When a survey drone's left wing is pushed home, a tongue from the pod enters it near the leading edge. This part, fixed in the wing, must hold that tongue and let go with one hand tool.

- Datum: nose station on the boom's axis; x aft, y right, z up.
- Tongue: 10 wide, centred on x 295, z 19.4 to 24.4, ending at y -163, with a vertical M3 thread through it at y -158.
- The wing's end rib has its outer face at y -151.7.
- Wing skins here lie at about z 15 and 34; nothing may stand proud of them.
- A spar sleeve begins at x 308.
- Side jolts pull the wing off with up to 17 N.
- The surrounding wing skin is only 0.5 mm thick and must not be torn.
- Access is from below.

A block as deep as the wing spreads the pull into both skins and the end rib. It is printed in PETG, standing on its root face, and glued in.

In plan it is 20 mm wide with a round end of 10 mm radius, reaching y -167. The thin skin round it therefore has no inside corner from which to tear. Its edge at x 305 clears the spar's sleeve by 3 mm.

The slot is 10.6 mm wide and gives the tongue 0.3 mm at its sides, top and end. Under the tongue, 2.4 mm of material remains above the screw's seat at z 17. An M3 x 8 button screw clamps the tongue down on that.

The screw's pocket is about 2 mm deep, so the 1.65 mm head stays inside the wing's surface.

CAD program (build123d, mm):

```python
"""Left front wing lock."""

import functools
import math
from bisect import bisect
from build123d import *

BOND, SEAM = 0.2, 0.1  # glue lines: in a seat, and between two flat ends
SLIDE = 0.3  # play of the tongue in its slot
EDGE = 0.8  # trailing edges
FAR = 400  # reach of a cut that goes right through
M3_CLEAR = 3.4
M3_POCKET = 6.6
INSERT_L = 5
E205_UPPER = [(1, 1.6), (4, 3.5), (10, 5.55), (20, 7.45), (34, 8.2), (50, 7.15), (70, 4.5), (85, 2.3), (100, 0)]  # Eppler 205
E205_LOWER = [(1, -1.2), (4, -1.85), (10, -2.3), (20, -2.45), (34, -2.2), (50, -1.75), (70, -1.15), (85, -0.65), (100, 0)]
ROOT_Y, PANEL_Y, TIP_Y = 150, 310, 580
SPLIT_Y = 440  # the outer wing is longer than the printer is high, so it has a seam in line with the aileron's
ROOT_X, TIP_X, ROOT_CHORD, TIP_CHORD, WING_Z = 269, 299, 230, 160, 21
WING_DROP = 2.2  # incidence: per cent of the chord
ROOT_PLATE = 1.6
CHANNEL_X = 365
LOCKS_X, LOCK_W, LOCK_END_Y, LOCK_SCREW_Y = (295, 430), 20, 167, 158
LOCK_SEAT_Z, TONGUE_Z, TONGUE_W = 17, 19.4, 10
X, Y, Z = Vector(1, 0, 0), Vector(0, 1, 0), Vector(0, 0, 1)
ALL = (-FAR, 3 * FAR)
CUT, KEEP = Mode.SUBTRACT, Mode.INTERSECT
ON_BASE = (Align.CENTER, Align.CENTER, Align.MIN)


def curve(knots, values):
    """The natural cubic spline through the values, as a function."""
    steps = [b - a for a, b in zip(knots, knots[1:])]
    slopes = [(b - a) / h for a, b, h in zip(values, values[1:], steps)]
    rows = [(0, 0)]
    for k in range(1, len(steps)):
        pivot = 2 * (steps[k - 1] + steps[k]) - steps[k - 1] * rows[-1][0]
        rows.append((steps[k] / pivot, (6 * (slopes[k] - slopes[k - 1]) - steps[k - 1] * rows[-1][1]) / pivot))
    bends = [0]
    for factor, rest in reversed(rows):
        bends.insert(0, rest - factor * bends[0])

    def at(t):
        k = min(max(bisect(knots, t) - 1, 0), len(steps) - 1)
        b = (t - knots[k]) / steps[k]
        a = 1 - b
        return a * values[k] + b * values[k + 1] + ((a**3 - a) * bends[k] + (b**3 - b) * bends[k + 1]) * steps[k] ** 2 / 6

    return at


def profile(upper, lower, length):
    """Height of a round-nosed section at s, which runs from -1 (lower trailing edge) to 1 (upper); s squared is the share of the length."""
    knots = [-math.sqrt(x / length) for x, _ in reversed(lower)] + [0] + [math.sqrt(x / length) for x, _ in upper]
    return curve(knots, [z for _, z in reversed(lower)] + [0] + [z for _, z in upper])


def spread(first, last, count):
    return [first + (last - first) * k / (count - 1) for k in range(count)]


def between(t, knots, values):
    return values[0] + (values[1] - values[0]) * (t - knots[0]) / (knots[1] - knots[0])


def around(middle, width):
    return middle - width / 2, middle + width / 2


def inset(points, by):
    """A line of points moved to its right."""
    moved = []
    for k, (u, v) in enumerate(points):
        a, b = points[max(k - 1, 0)], points[min(k + 1, len(points) - 1)]
        length = math.dist(a, b)
        moved.append((u + by * (b[1] - a[1]) / length, v - by * (b[0] - a[0]) / length))
    return moved


def spline(points):
    return Edge.make_spline([Vector(p) for p in points], parameters=list(range(len(points))))


def closed(*edges):
    """The wire of these edges, with straight lines across the gaps."""
    gaps = [(a @ 1, b @ 0) for a, b in zip(edges, edges[1:] + edges[:1])]
    return Wire([e for edge, (a, b) in zip(edges, gaps) for e in ([edge, Edge.make_line(a, b)] if (a - b).length > 1e-6 else [edge])])


def block(xs, ys, zs, mode=Mode.ADD):
    """Feature: a box between these bounds."""
    with Locations(Vector(sum(xs), sum(ys), sum(zs)) / 2):
        Box(*(abs(b - a) for a, b in (xs, ys, zs)), mode=mode)


def peg(start, way, d, length, mode=Mode.ADD):
    """Feature: a cylinder from a point along a direction."""
    with Locations(Plane(origin=start, z_dir=way)):
        Cylinder(d / 2, length, align=ON_BASE, mode=mode)


def bore(start, way, d, length):
    peg(start, way, d, length, CUT)


E205 = profile(E205_UPPER, E205_LOWER, 100)
SOLID_NOSE, SOLID_TAIL = 1, 6  # a hollow section is solid so far from its leading and from its trailing edge


def wing_foil(s):
    return E205(s) - WING_DROP * s * s


def foil_point(foil, chord, s, depth=0.0):
    """A point (x, z) of a section whose leading edge is at the origin, depth under its skin."""
    return inset([(chord * t * t, chord * foil(t) / 100 + EDGE / 2 * t * abs(t)) for t in (s - 1e-4, s, s + 1e-4)], depth)[1]


def foil_face(plane, foil, chord, depth=0.0, nose=SOLID_NOSE, tail=SOLID_TAIL):
    """A section: its outline, grown if depth is negative, or the room inside a skin of that depth."""
    run = lambda first, last, count: spline([foil_point(foil, chord, s, depth) for s in spread(first, last, count)])
    if depth <= 0:
        return plane * Face(closed(run(-1, 1, 29)))
    start, end = math.sqrt(nose / chord), math.sqrt(1 - tail / chord)
    return plane * Face(closed(run(-end, -start, 13), run(start, end, 13)))


def wing_at(y):
    """Plane, section and chord of the wing at y."""
    x, chord = (between(y, (ROOT_Y, TIP_Y), ends) for ends in ((ROOT_X, TIP_X), (ROOT_CHORD, TIP_CHORD)))
    return Plane((x, y, WING_Z), x_dir=X, z_dir=-Y), wing_foil, chord


def taper(surface_at, ys, depth=0.0):
    """The wing or fin between two stations, or the room in it."""
    with BuildPart() as solid:
        loft([foil_face(*surface_at(y), depth) for y in ys], ruled=True)
    return solid.part


TONGUE_END_Y = LOCK_SCREW_Y + TONGUE_W / 2
TONGUE_SLOT_Z = (TONGUE_Z, TONGUE_Z + INSERT_L + SLIDE)
RIB_OUT_Y = ROOT_Y + BOND / 2 + ROOT_PLATE
WING_SPANS = {  # where each panel starts and ends, the end that it is printed on first
    "inner": (PANEL_Y - SEAM / 2, RIB_OUT_Y + SEAM),
    "middle": (PANEL_Y + SEAM / 2, SPLIT_Y - SEAM / 2),
    "outer": (TIP_Y - SEAM / 2, SPLIT_Y + SEAM / 2),
}


def lock_prism(x, grow, mode):
    """Feature: the half-round plan of a wing lock."""
    with BuildSketch() as plan:
        with Locations((x, LOCK_END_Y - LOCK_W)):
            SlotOverall(2 * LOCK_W + 2 * grow, LOCK_W + 2 * grow, rotation=90)
    extrude(plan.sketch, FAR, mode=mode)


def wing_lock(x):
    """A block flush with both skins; a screw from below clamps the root plate's tongue in it."""
    with BuildPart() as lock:
        add(taper(wing_at, (WING_SPANS["inner"][1], LOCK_END_Y + 1)))
        lock_prism(x, 0, KEEP)
        bounds = lock.part.bounding_box()
        block(ALL, ALL, (bounds.min.Z + 0.4 * (x < CHANNEL_X), bounds.max.Z - 0.4), KEEP)  # flats in place of sharp corners
        block(around(x, TONGUE_W + 2 * SLIDE), (0, TONGUE_END_Y + SLIDE), TONGUE_SLOT_Z, CUT)
        bore((x, LOCK_SCREW_Y, LOCK_SEAT_Z), -Z, M3_POCKET, FAR)
        bore((x, LOCK_SCREW_Y, LOCK_SEAT_Z), Z, M3_CLEAR, 8.8)
    return lock.part


@functools.cache
def make_right_front_wing_lock():
    return wing_lock(LOCKS_X[0])


right = make_right_front_wing_lock()

with BuildPart() as left:
    add(right)
    mirror(about=Plane.XZ, mode=Mode.REPLACE)

result = left.part
```
